A thumb on this piece draws back the spring-loaded catch that keeps a punch from falling out of its clamp. It lies on the flat floor of a slot 24.5 mm wide, which is open at the bottom and runs up to 32.5 mm above the punch shoulder; the catch's screw comes out of the floor 8 mm above the shoulder, with a 4 mm shank and a 6.5 mm head whose underside is 3 mm off the floor. Pressing toward the floor must lift the screw by 2.8 mm against up to 21 N, with no more than 40 N at the thumb, and the operator must find the piece at a glance among oily dark steel; 3,000 a year.

A bent plate that rocks on its own bend needs no pivot pin. It is 3 mm steel sheet, which fills the gap under the screw's head, so there is no lost motion.

The bend starts 7 mm above the screw. When the foot tilts, it lifts the head by its far edge, 10.3 mm from the bend, so 2.8 mm of lift takes about 15 degrees. The thumb end is bent up by 25 degrees, which leaves travel to spare. Pressed about 13 mm from the bend, it needs 21 x 10.3 / 13, about 17 N, plus friction and a little more as the bend rolls.

The hole is 4.8 mm and countersunk from below to 9 mm, so the tab can tilt round the 4 mm shank without binding. It is 24 mm wide, so the slot's sides keep it straight.

DC01 is laser-cut and bent to a 2 mm inside radius. The hole is near the bend and would distort, so it is drilled afterwards. Red powder coating makes the tab easy to find. At about 0.07 mm a side, it makes the tab some 0.15 mm thicker than the gap under the screw's head. The catch's springs give way to that, and the catch still reaches out by over 2.6 mm of its 2.8 mm.

CAD program (CadQuery, mm):

```python
"""Release tab. Origin: on the slot's floor, under the start of the bend; x runs down, z out of the slot.
SAFETY_X, STRIP_X and TAB_X count from the punch shoulder, 15 below the origin."""

import math

import cadquery as cq

SAFETY_X = -8
STRIP_X = SAFETY_X
TAB_W, TAB_T, TAB_R, TAB_BEND, TAB_CORNER = 24, 3, 2, 25, 3
TAB_X, TAB_FOOT, TAB_THUMB, TAB_EDGE = -15, 12.5, 14.5, 1.5
TAB_HOLE, TAB_SINK = 4.8, 9  # countersunk from below, so that the tab can tilt on its screw

bend = math.radians(TAB_BEND)
outer_r = TAB_R + TAB_T

tab = (
    cq.Workplane("XZ")
    .moveTo(TAB_FOOT, 0)
    .lineTo(0, 0)
    .tangentArcPoint((-outer_r * math.sin(bend), outer_r * (1 - math.cos(bend))))
    .polarLine(TAB_THUMB, 180 - TAB_BEND)
    .polarLine(TAB_T, 90 - TAB_BEND)
    .polarLine(TAB_THUMB, -TAB_BEND)
    .tangentArcPoint((0, TAB_T), relative=False)
    .lineTo(TAB_FOOT, TAB_T)
    .close()
    .extrude(TAB_W / 2, both=True)
)
tab = tab.faces("<X").edges("<Y or >Y").fillet(TAB_CORNER)
tab = tab.faces(">X").edges(">Z").chamfer(TAB_EDGE)
tab = tab.copyWorkplane(cq.Workplane("YX", origin=(STRIP_X - TAB_X, 0, 0))).cskHole(
    TAB_HOLE, TAB_SINK, 90
)

result = tab
```
